- The left side of a welded outdoor cabinet, 750 deep and 1525 high, with its share of the door frame and a service opening.
- Datum: outer front corner at the floor's underside; y back, z up, mm.
- The door opening begins 54 in from the outer face, from z = 52.5 to 1472.5. Sill and header fill the front below and above it.
- The door's foam strip, 15 wide, is centred 48 in from the outer face and must be met 18 ahead of the front face.
- The rear wall, 1.5 thick, laps on from behind, its outside at y = 750.
- A removable cover needs an opening of at least 550 x 1050. It is held by M6 screws and by one M6 stud, fastened from inside; the cover lifts 3.5 to unhook.
- Earth studs inside: M4 at y 390, z 1395; M6 at y 165, z 1432.
- Half the cabinet, 1350 N, hangs from the top edge when craned.
- Rain, no paint. 200 needed a year.

Side, jamb, gutter lip and rear lap are one folded sheet of 304, 1.5 mm thick. That leaves no seam at the front corner, where rain would find it.

The jamb turns in 54 mm, then 18 mm forward and 12 mm back outwards. This last leg is the face that the foam meets, and the channel behind it drains water. The lip stops at sill and header height, so that their own lips can run round the corners. A 25 mm lap at the rear takes the rear wall.

The service opening is 610 x 1160 mm with 25 mm corners. It leaves 70 mm of sheet in front and 68.5 mm behind, or 61 and 60 mm beside a screw hole: 1350 N / ((61 + 60) x 1.5) = 7 MPa in a lift.

Eleven 8.7 mm holes round it take M6 clinch nuts, since 1.5 mm is too thin to tap. At the top middle, a slot 7.5 mm wide lets the cover's stud rise 3.5 mm with the cover.

The part in build123d (millimetres):

```python
"""Left wall."""

import math
from build123d import *

WIDTH, DEPTH, HEIGHT = 800, 750, 1525
WALL_T = 1.5
FOOT_H = 140
OPENING_W, OPENING_H = 692, 1420
JAMB_W, LINTEL_H = (WIDTH - OPENING_W) / 2, (HEIGHT - OPENING_H) / 2
LIP_OUT, LIP_W = 18, 12  # the gutter lip round the opening
REAR_LAP = 25
HATCH_W = 610
HATCH_H = 1160
HATCH_Z = 890
COVER_SCREW_OUT = 26
COVER_SCREW_Y, COVER_SCREW_ZS = HATCH_W / 2 + COVER_SCREW_OUT, [k * (HATCH_H / 2 + COVER_SCREW_OUT) / 2 for k in range(-2, 3)]
COVER_SCREWS = [(s * COVER_SCREW_Y, z) for s in (-1, 1) for z in COVER_SCREW_ZS] + [(0, COVER_SCREW_ZS[0])]  # into clinch nuts behind the wall
COVER_LOCK = (0, COVER_SCREW_ZS[-1])  # a stud with its nut inside: it earths the cover, and only the unlocked door leads to it
HOOK_NOSE = 3
HATCH_R = 25
COVER_HOLE = 7.5
COVER_LIFT = HOOK_NOSE + 0.5
CLINCH_HOLE = {4: 5.4, 6: 8.7}
STUD_D = 4
BOND_D = 6  # the studs of the 16 mm2 bonds; 400 A for 10 s asks 8.8 mm2
WALL_STUDS = {-1: {"CT earth": (390, 1535, STUD_D), "left wall": (165, 1572, BOND_D)},  # y, z from the plinth (FOOT_H below the floor) and thread, inside the left wall
              1: {"right wall": (40, 500, BOND_D)}}  # and inside the right one
Z = Vector(0, 0, 1)


def folded(points, t, mid_radius=None):
    """The section of a sheet t thick along a mid-line; bends have an inside radius of t."""
    corners, radius = [Vector(p) for p in points], mid_radius or 1.5 * t
    ways = [(b - a).normalized() for a, b in zip(corners, corners[1:])]
    with BuildSketch() as section:
        with BuildLine():
            for off in (t / 2, -t / 2):
                last = corners[0] + Z.cross(ways[0]) * off
                for corner, a, b in zip(corners[1:], ways, ways[1:]):
                    setback = radius * math.tan(math.radians(a.get_angle(b)) / 2)
                    start, end = corner - a * setback + Z.cross(a) * off, corner + b * setback + Z.cross(b) * off
                    Line(last, start)
                    TangentArc(start, end, tangent=a)
                    last = end
                Line(last, corners[-1] + Z.cross(ways[-1]) * off)
            for k in (0, -1):
                Line(corners[k] + Z.cross(ways[k]) * t / 2, corners[k] - Z.cross(ways[k]) * t / 2)
        make_face()
    face = section.face()
    return face if face.normal_at().Z > 0 else -face


def block(xs, ys, zs, mode=Mode.ADD):
    """A box between limits, in the part being built."""
    return add(Solid.make_box(*(abs(b - a) for a, b in (xs, ys, zs)), Plane((min(xs), min(ys), min(zs)))), mode=mode)


def side_wall(side):
    """Side, jamb and gutter lip in one sheet; the origin is its outer front corner at the floor."""
    m, lip = WALL_T / 2, WALL_T / 2 - JAMB_W
    with BuildPart() as wall:
        extrude(folded([(-REAR_LAP, DEPTH - 3 * m), (-m, DEPTH - 3 * m), (-m, m), (lip, m), (lip, m - LIP_OUT), (LIP_W - JAMB_W, m - LIP_OUT)], WALL_T), amount=HEIGHT)
        for zs in ((0, LINTEL_H), (HEIGHT - LINTEL_H, HEIGHT)):  # the lip ends at sill and header
            block((-JAMB_W, 2 * WALL_T - JAMB_W), (0, WALL_T), zs, Mode.SUBTRACT)
            block((-JAMB_W, 0), (-LIP_OUT, 0), zs, Mode.SUBTRACT)
        with BuildSketch(Plane.YZ):
            with Locations((DEPTH / 2, HATCH_Z - FOOT_H)):
                RectangleRounded(HATCH_W, HATCH_H, HATCH_R)
                with Locations(*COVER_SCREWS):
                    Circle(CLINCH_HOLE[6] / 2)
                with Locations(COVER_LOCK), Locations((0, COVER_LIFT / 2)):
                    SlotCenterToCenter(COVER_LIFT, COVER_HOLE, rotation=90)
            for y, z, d in WALL_STUDS[side].values():
                with Locations((y, z - FOOT_H)):
                    Circle(d / 2)
        extrude(amount=-WALL_T, mode=Mode.SUBTRACT)
    return wall.part


with BuildPart() as wall:
    add(side_wall(-1))
    mirror(about=Plane.YZ, mode=Mode.REPLACE)

result = wall.part
```
